After a motor's stator is wound, its slots are still open toward the rotor. This piece closes one slot, so that no wire can work its way out.

- Slot mouth: 2.6 mm wide, between the lips of two teeth 30° apart.
- Each lip is lined; the lining's inner face lies square to its tooth, 23.75 mm from the motor's axis, and ends 4.95 mm from the tooth's centre line.
- The lined tooth flank is 3.25 mm from that centre line.
- Coils lie right behind, and can give way very little.
- Length to close: a 56 mm stack plus a 2 mm end plate at each end. It goes in endways, after winding.
- The rotor turns 1.5 mm inside the lips' back, and must never be touched.
- Up to 130 °C, 325 V; epoxy is cast round it afterwards.
- 360,000 a year.

A solid wedge would need room that the coils have already taken. A folded strip of 0.25 mm PET needs almost none, and a steel-rule die and one hot fold make it.

The two lips lean 30° to each other, so the strip is a shallow roof with the same angle, its ridge over the mouth. Each half lies flat on a lining and laps it by about 1.4 mm. Wire pressing from behind therefore pushes the strip onto the lips and cannot push it through the mouth.

Its edges stop 0.25 mm short of the lined flanks, which lets it slide the whole length without jamming. It is 60 mm long, to close the slot through both end plates as well. The fold also makes the thin strip stiff enough to be pushed in from one end.

The part in build123d (millimetres):

```python
"""Slot wedge."""

import math
from functools import cache
from build123d import *

SLOTS = 12
SHEET = 0.5
LAYERS = 112
STACK = LAYERS * SHEET
TIP_BACK = 23.5
LINER_T, WEDGE_EDGE = 0.25, 3.5  # the wedge's edge, from the tooth's centre line
CAP_T = 2


def polar(r, angle):
    return r * math.cos(math.radians(angle)), r * math.sin(math.radians(angle))


def turned(point, angle):
    """A corner (x, y, and a radius if it has one) turned about the axis."""
    c, s = polar(1, angle)
    return (point[0] * c - point[1] * s, point[0] * s + point[1] * c, *point[2:])


def outline(corners, plane=Plane.XY):
    """A closed outline through corners (x, y), or (x, y, radius) where it is rounded."""
    with BuildSketch() as sketch:
        Polygon(*[c[:2] for c in corners], align=None)
        for x, y, radius in (c for c in corners if len(c) == 3):
            fillet(sketch.vertices().sort_by_distance((x, y, 0))[0], radius)
    return plane * sketch.sketch


def across_slot(side, middle=None):
    """Corners given in the frame of the tooth at +15 degrees, mirrored about the slot's centre line; middle is (along the tooth, radius) of a corner on that line."""
    half = 180 / SLOTS
    side = [turned(c, half) for c in side]
    return [(x, -y, *r) for x, y, *r in side] + ([(middle[0] / math.cos(math.radians(half)), 0, middle[1])] if middle else []) + side[::-1]


def wedge_corners(inset):
    """A roof that lies on both lips of the liner."""
    along = TIP_BACK + LINER_T + inset
    return across_slot([(along, -WEDGE_EDGE)], (along, LINER_T + inset))


@cache
def make_slot_wedge():
    """Pushed in after winding, between the coils and the liner's lips: it shuts the mouth, with a lap of 1.4 on each lip."""
    with BuildPart() as wedge:
        extrude(outline(wedge_corners(0) + wedge_corners(LINER_T)[::-1]), STACK + 2 * CAP_T, dir=(0, 0, 1))
    return wedge.part


result = make_slot_wedge()
```
